Round a refrigerator's door opening, the outer steel shell is at room temperature, 30 °C, and the steel liner is at 2 to 10 °C; a trim must bridge them without carrying heat, and hold back the foam that is injected between them. This piece is one of the two upright sides, 2,000 a year, and meets a horizontal piece of the same section at each corner. The opening in the shell is 540 x 1,627 mm, edged by 0.6 mm steel at the sides and 1.0 mm at top and bottom; the liner, 0.6 mm thick, has its inner faces 508 mm apart and begins 20 mm behind the shell's front face, with which the trim must be flush so that people can wipe across it with 70% ethanol.

PVC conducts heat several hundred times less than steel, so the shell's edge stays near room temperature. One constant section on all four sides calls for extrusion, which needs only a cheap die.

The visible face is 16 mm wide and 1.5 mm thick. On its outer side a short leg, 8 mm deep, carries a 0.6 mm barb that snaps behind the shell's edge. The barb sits 1.1 mm behind the face, so the same section also passes the 1.0 mm steel at top and bottom.

The inner leg is 28 mm deep. At 20 mm it steps back by 0.6 mm, so the liner's edge butts against the step and lies flush. The last 8 mm form a tongue behind the liner, which closes the joint against foam.

The ends are mitred at 45 degrees. Over the barb the piece measures 1,627 mm, the height of the opening, so that the barb's tips pass into it. At the shell's edge it measures only 1,625.8 mm, 0.6 mm short at each end, and the horizontal pieces are shortened alike. So each corner keeps a slit 0.6 x √2 = 0.85 mm wide. The upright pieces go in last and need half of it: as the barb passes the shell's edge, it pushes them 0.6 mm toward the middle of the opening, which narrows the slits by 0.6 / √2 = 0.42 mm.

Left open, the slits would let foam out and catch dirt, so neutral-cure silicone fills them. It is pressed in when all four pieces have snapped home, because snapping in would scrape about half of a coat off the cut ends. It fills the slit across the face and down the inner leg to the liner, and is wiped flush. At most 2.1 x √2 = 3.0 mm deep, where the mitre crosses the inner leg, and open to the air in front and behind, it cures within a day, and only then is the foam injected.

The model, in OpenSCAD:

```openscad
// Long breaker, laid along x: y runs inward from the shell's edge, and z = 0 is the shell's front face.

$fn = 96;

THIN = 0.6;
WALL = 46;
FACE = 30;
Z_FLOOR = 148;
Z_TOP = 1789;
Z_CEILING = Z_TOP - WALL;

// plastic frame between shell and liner
BREAKER = WALL - FACE;
BARB = 0.6;
Y_LINER_EDGE = 20;
Y_BREAKER = 28;
BREAKER_SECTION = [
    [0, 0], [BREAKER, 0], [BREAKER, -Y_LINER_EDGE],
    [BREAKER - THIN, -Y_LINER_EDGE], [BREAKER - THIN, -Y_BREAKER], [13.9, -Y_BREAKER],
    [13.9, -1.5], [1.5, -1.5], [1.5, -8], [0, -8],
    [0, -4], [-BARB, -1.6], [-BARB, -1.1], [0, -1.1]
];

OPENING = Z_CEILING - Z_FLOOR + 2 * BREAKER;
length = OPENING - 2 * BARB;  // room for the barb to snap in; silicone fills the 0.85 mm slit at each mitre before foaming

intersection() {
    rotate([90, 0, 90])
        linear_extrude(length + 10, center = true)
            polygon(BREAKER_SECTION);

    // 45 degree mitres at both ends
    linear_extrude(100, center = true)
        polygon([[-length / 2 - 5, -5], [length / 2 + 5, -5], [0, length / 2]]);
}
```
